In a walking toy robot the gearbox is also the spine: it joins the legs to the chest, and this left half holds the motor too. From the hip axis at mid-body (x back, y up, z to the robot's left), it locates a motor of 20 × 15 × 25 mm on y 78.5 with its face at z 1.5, 2 mm gear pins at y 44, 56 and 68.5, an 8 mm crank journal at y 30, and must hold 3 mm steel shafts at (0, 0) and (17, 3) firmly, the first taking about 103 N from a leg just outside the box. Chest bosses meet it at x 11.8, z 16.7, y 52, 63 and 92.5, the right half closes at z 0, and a circuit board's back rests at x −21.5, y 74; 60,000 a year.

Gear centres, motor and shafts all have to agree, so one ABS moulding sets them together. It is a tray 12.7 mm deep with 1.7 mm walls.

The motor slides into a cup along the mould's opening direction. Six ribs just touch it at its face, which fixes the first gear mesh, and grow to a 0.24 mm squeeze at the cup's floor, which grips it without a screw.

The two steel shafts are pressed into hexagonal holes, 2.9 mm across flats and 7 mm long. The flats give locally, where a tight round hole would stretch the whole boss and could crack it in time. Each boss runs into a side wall.

Three ears take the chest screws. Ribs above and below make a channel of each, since they pass the legs' loads to the chest. Their slots are open at the end, so the mould needs no slide. A small outside rib supports the board.

The model, in build123d:

```python
"""Walk gearbox left."""

import math
from functools import cache
from build123d import *

DRAFT = 0.7
PLAY = 0.2
SKIN = 0
CUT = Mode.SUBTRACT
PILOT_D, PILOT_L, CLEAR_D, BOSS_D, WELL_D, TUBE_D = 2.1, 12, 2.9, 5.5, 5.7, 8.4
FLOOR, LIP = 1.8, 1
SHOULDER_Z = 277
HIP_Z = 180
CRANK_RISE = 30
LINK_Y, LINK_RISE = 17, 3  # the links' pivots lie behind and above hip and ankle
BOARD_Z = 21.5
BOARD_REST_Y = -23
MODULE = 0.5
LAST_MODULE = 0.7
PIN_D = 2
SHAFT_D = 3
PRESS = 0.1
LEAD_IN = 0.6
GEAR_PIN_L = 25
SHAFT_SEAT = 7
BOX_IN, BOX_OUT, WALK_BOX_HALF = 11, 12.7, 13.4
MOTOR_D, MOTOR_FLATS, MOTOR_L, MOTOR_FACE_X, MOTOR_PINION = 20, 15, 25, 1.5, 10
WALK_GEARS = [(30, -6.4, -3.6, 10, -3.6, 0.2), (40, -3.2, -0.4, 12, -10.8, -3.2), (36, -10.9, -8.5, 10, -8.5, -3.9)]
CRANK_GEAR = 30
CRANK_HUB_D = 8
EAR_Y = 10
WALK_EARS = (52, 63, 92.5)
EAR_REACH = 16.7


def sin(degrees):
    return math.sin(math.radians(degrees))


def cos(degrees):
    return math.cos(math.radians(degrees))


def polar(r, degrees):
    return r * cos(degrees), r * sin(degrees)


def rect(x0, y0, x1, y1, r=0):
    """An outline is a list of corners (x, y) or (x, y, radius)."""
    return [(x0, y0, r), (x1, y0, r), (x1, y1, r), (x0, y1, r)]


def centred(x, y, w, h, r=0):
    return rect(x - w / 2, y - h / 2, x + w / 2, y + h / 2, r)


def corners(outline, grow=0, flowing=False):
    """The outline moved out by grow: start, apex, end and weight of each corner's arc. A flowing outline curves from the middle of each side to the next."""
    if sum(a[0] * b[1] - b[0] * a[1] for a, b in zip(outline, outline[1:] + outline[:1])) < 0:
        outline = outline[::-1]
    spots, found = [Vector(p[0], p[1]) for p in outline], []
    for k, spot in enumerate(spots):
        before, after = (spot - spots[k - 1]).normalized(), (spots[(k + 1) % len(spots)] - spot).normalized()
        turn = math.atan2(before.cross(after).Z, before.dot(after))
        apex = spot + (before + after).normalized().cross(Vector(0, 0, 1)) * grow / math.cos(turn / 2)
        radius = outline[k][2] if len(outline[k]) > 2 else 0
        reach = max(radius + (grow if turn > 0 else -grow), 0.2) * math.tan(abs(turn) / 2) if radius else 0
        found.append((apex - before * reach, apex, apex + after * reach, math.cos(turn / 2)))
    if flowing:
        apexes = [c[1] for c in found]
        return [((apexes[k - 1] + p) / 2, p, (p + apexes[(k + 1) % len(apexes)]) / 2, 1) for k, p in enumerate(apexes)]
    return found


def contour(outline, z=0, grow=0):
    arcs, up, edges = corners(outline, grow), Vector(0, 0, z), []
    for (start, apex, end, weight), (onward, *_) in zip(arcs, arcs[1:] + arcs[:1]):
        if (end - start).length > 1e-6:
            edges.append(Edge.make_three_point_arc(start + up, ((start + end) / 2 + apex * weight) / (1 + weight) + up, end + up))
        edges.append(Edge.make_line(end + up, onward + up))
    return Wire(edges)


def block(outline, z0, z1, grow=0, draft=DRAFT):
    """The outline at z0, drawn to z1; it narrows on the way, or widens if the draft is negative."""
    return Solid.make_loft([contour(outline, z0, grow), contour(outline, z1, grow - abs(z1 - z0) * math.tan(math.radians(draft)))], ruled=True)


def tiers(outline, levels, grow=0):
    """The outline through levels (z, inset)."""
    return Solid.make_loft([contour(outline, z, grow - inset) for z, inset in levels], ruled=True)


def pin(x, y, d, z0, z1, draft=DRAFT):
    """A round pin of diameter d at z0, drawn to z1."""
    base, height = Plane((x, y, z0), x_dir=(0.6, 0.8, 0), z_dir=(0, 0, z1 - z0)), abs(z1 - z0)
    if not draft:
        return Solid.make_cylinder(d / 2, height, base)
    return Solid.make_cone(d / 2, d / 2 - height * math.tan(math.radians(draft)), height, base)


def turned(profile, x=0, y=0):
    """A profile of (radius, z) corners revolved about Z."""
    return Solid.revolve(Plane.XZ * Face(contour(profile)), 360, Axis.Z).moved(Pos(x, y) * Rot(0, 0, 37))


def hexagon(across_flats, turn=0):
    return [polar(across_flats / 2 / cos(30), turn + 60 * k) for k in range(6)]


def under(shapes, *bodies):
    """The shapes without what stands above the parting outside the bodies: bosses and ribs that end inside a wall."""
    beyond = Solid.make_box(600, 600, 100, Plane((-300, -300, 0))).cut(*bodies)
    return [solid for shape in shapes for solid in shape.cut(beyond).solids()]


def bosses(places, tip, root=45):
    """Bosses with pilot holes, from their tips up to the wall."""
    return [pin(x, y, BOSS_D, tip, root, -0.55).cut(pin(x, y, PILOT_D, tip - 1, tip + PILOT_L, 0.55)) for x, y in places]


def tubes(places, tip, root=45):
    """Screw tubes that take the other half's bosses, whose tips lie at tip, in a socket."""
    return [pin(x, y, TUBE_D, tip - LIP, root, -0.55).cut(pin(x, y, BOSS_D + PLAY, tip, tip - 2 * LIP, -2), pin(x, y, CLEAR_D, tip - 1, root + 1, 0)) for x, y in places]


def wells(places, tip):
    return [pin(x, y, WELL_D, tip + FLOOR, 50, -0.55) for x, y in places]


def lead_in(x, y, d, z, into, size=LEAD_IN):
    """A cone at the mouth of a bore, which lies at z and runs the way of into, 1 or -1."""
    return pin(x, y, d + 2 * size + 0.2, z - 0.1 * into, z + (size + 0.3) * into, 45)


HIP_DROP = HIP_Z - SHOULDER_Z


def pitch_radius(teeth, module=MODULE):
    return module * teeth / 2


def meshed(spin, teeth, at, other_teeth, other_at):
    """How far the other gear is turned, so that its teeth lie in this one's gaps."""
    line = math.degrees(math.atan2(other_at[1] - at[1], other_at[0] - at[0]))
    return line + 180 + 180 / other_teeth - (spin - line) * teeth / other_teeth


def walk_train():
    """Place and spin of each axle from the crank up to the motor."""
    axles, wheel = [((0, CRANK_RISE), 0)], CRANK_GEAR
    for next_wheel, pinion in [(g[0], g[3]) for g in reversed(WALK_GEARS)] + [(0, MOTOR_PINION)]:
        at, spin = axles[-1]
        above = (0, at[1] + pitch_radius(wheel + pinion, MODULE if axles[1:] else LAST_MODULE))
        axles, wheel = axles + [(above, meshed(spin, wheel, at, pinion, above))], next_wheel
    return axles


WALK_AXLES = walk_train()
WALK_MOTOR_Y = WALK_AXLES[-1][0][1]
WALK_BOX = [(-6, -5.5, 4), (LINK_Y + 5, -5.5, 4), (LINK_Y + 5, 8, 6), (WALK_BOX_HALF, 16, 6), (WALK_BOX_HALF, 97.8, 2.5), (-5, 97.8, 4), (-WALK_BOX_HALF, 87, 6), (-WALK_BOX_HALF, 18, 10), (-6, 6, 6)]
HIP_SHAFTS = [(0, 0), (LINK_Y, LINK_RISE)]
WALK_BOX_SCREWS = [(0, 11), (0, 92.8)]
WALK_PINS = [a[0] for a in WALK_AXLES[1:4]]
BOX_WALL = BOX_OUT - BOX_IN


def box_body(outline, grow=SKIN):
    return tiers(outline, [(0, 0), (BOX_OUT + grow, 0.14)], grow)


def pin_holes(pins):
    return [pin(x, y, PIN_D + 0.03, GEAR_PIN_L / 2 + 0.2, -1, -0.55) for x, y in pins]


def box_half(outline, screws, screwed, pins, ends, journal, ties=()):
    """A tray with the bosses of the gears' pins, which reach down to the gears' ends, and the output's bearing."""
    with BuildPart() as half:
        add([box_body(outline)] + [pin(x, y, 4.6, BOX_OUT - 1, BOX_OUT + 1.1, 5) for x, y in pins])
        add(box_body(outline, -BOX_WALL), mode=CUT)
        add([pin(x, y, 4.3, end, BOX_IN + 0.5, -0.55) for (x, y), end in zip(pins, ends) if end < BOX_IN])
        add(under(tubes(screws, LIP) if screwed else bosses(screws, -LIP) + [block(tie, 0, 20, draft=-0.55) for tie in ties], box_body(outline, -BOX_WALL / 2)))
        add(pin_holes(pins) + wells(screws, LIP) * screwed, mode=CUT)
        add(pin(*journal, BOX_IN - 1, BOX_OUT + 1, 0), mode=CUT)
    return half.part


def thrust_post(axle, toward, pinion_to):
    """It stands beside a gear's pin, clear of the next wheel, and bears on the pinion's end."""
    at = Vector(axle) + (Vector(toward) - Vector(axle)).normalized() * 2.9
    return pin(at.X, at.Y, 3.2, pinion_to + 0.3, BOX_IN + 0.5, -0.55)


def box_ears(heights):
    """Slotted ears for the screws that hold a gearbox in the chest."""
    return [block(rect(EAR_Y - 0.04, y - 4, EAR_Y + FLOOR + 0.04, y + 4), BOX_OUT - 1, EAR_REACH + 3.3, draft=0.5).cut(
        block(centred(EAR_Y, y, 8, CLEAR_D), EAR_REACH - CLEAR_D / 2, 25, draft=-0.55)) for y in heights]


def ear_gussets(heights):
    """They make a channel of each ear: the walking gearbox is the spine from the legs to the chest."""
    return [block(rect(EAR_Y - 4.5, y + s * 3.1, EAR_Y + FLOOR - 0.1, y + s * 4.6), BOX_OUT - 1, EAR_REACH + 3.2, draft=0.5) for y in heights for s in (1, -1)]


MOTOR_SEAT, MOTOR_BACK = centred(0, WALK_MOTOR_Y, MOTOR_D + 0.1, MOTOR_FLATS + 0.1, 4), MOTOR_FACE_X + MOTOR_L + 0.1


def motor_room(grow=0):
    return block(MOTOR_SEAT, MOTOR_BACK + grow, 0, grow, -0.55)


def crush_ribs():
    """Six ribs centre the motor at its face, which fixes the first mesh, and grip it further in."""
    mouth, floor, r = MOTOR_FACE_X + 0.2, MOTOR_BACK + 0.5, 0.6
    rib = [(0, mouth), (0.2, mouth), (r, mouth + 1), (r + 0.24, floor), (0, floor)]
    spots = [(x, s * (MOTOR_FLATS / 2 + r)) for x in (-4, 4) for s in (1, -1)] + [(s * (MOTOR_D / 2 + r), 0) for s in (1, -1)]
    return [turned(rib, x, WALK_MOTOR_Y + y) for x, y in spots]


def hip_bosses():
    """Each runs into the wall beside it."""
    hip, link = [(-5, -4.5, 3), (3.2, -4.5), (3.2, 3.2, 3), (-5, 3.2)], [(-3.2, -3.2, 3), (4, -3.2), (4, 3.2), (-3.2, 3.2, 3)]
    return [block(o, BOX_OUT - SHAFT_SEAT, BOX_IN + 0.5, draft=-0.55).moved(Pos(*at)) for o, at in zip((hip, link), HIP_SHAFTS)]


def hip_holes(mouth, into, tight=False):
    """The hip's and the links' shafts are pushed in from the left. In that half the holes are hexagons, whose flats give locally and spare the boss a hoop strain."""
    bore = block(hexagon(SHAFT_D - PRESS), 5, 15, draft=0) if tight else pin(0, 0, SHAFT_D + 0.02, 5, 15, 0)
    return [tool for x, y in HIP_SHAFTS for tool in (bore.moved(Pos(x, y)), lead_in(x, y, SHAFT_D, mouth, into))]


@cache
def make_walk_gearbox_left():
    with BuildPart() as half:
        add(box_half(WALK_BOX, WALK_BOX_SCREWS, True, WALK_PINS, (0, 0, 0.45), (0, CRANK_RISE, CRANK_HUB_D + PLAY)))
        add([tiers(MOTOR_SEAT, [(MOTOR_FACE_X, 0), (BOX_IN + 0.5, -0.15), (MOTOR_BACK + BOX_WALL, 0.05)], BOX_WALL), thrust_post(WALK_PINS[0], (0, CRANK_RISE), WALK_GEARS[2][5]), *hip_bosses()])
        add(box_ears(WALK_EARS) + ear_gussets(WALK_EARS))
        add(block(rect(-BOARD_Z, BOARD_REST_Y - HIP_DROP - 0.8, 1 - WALK_BOX_HALF, BOARD_REST_Y - HIP_DROP + 0.8), 0, 8, draft=0.5))  # the board rests on it
        add([motor_room(), block(centred(0, WALK_MOTOR_Y, 17, 10.6, 3), 25, 30, draft=0), *hip_holes(BOX_OUT, -1, tight=True), *pin_holes(WALK_PINS[2:])], mode=CUT)
        add(crush_ribs())
    return half.part


result = make_walk_gearbox_left()
```
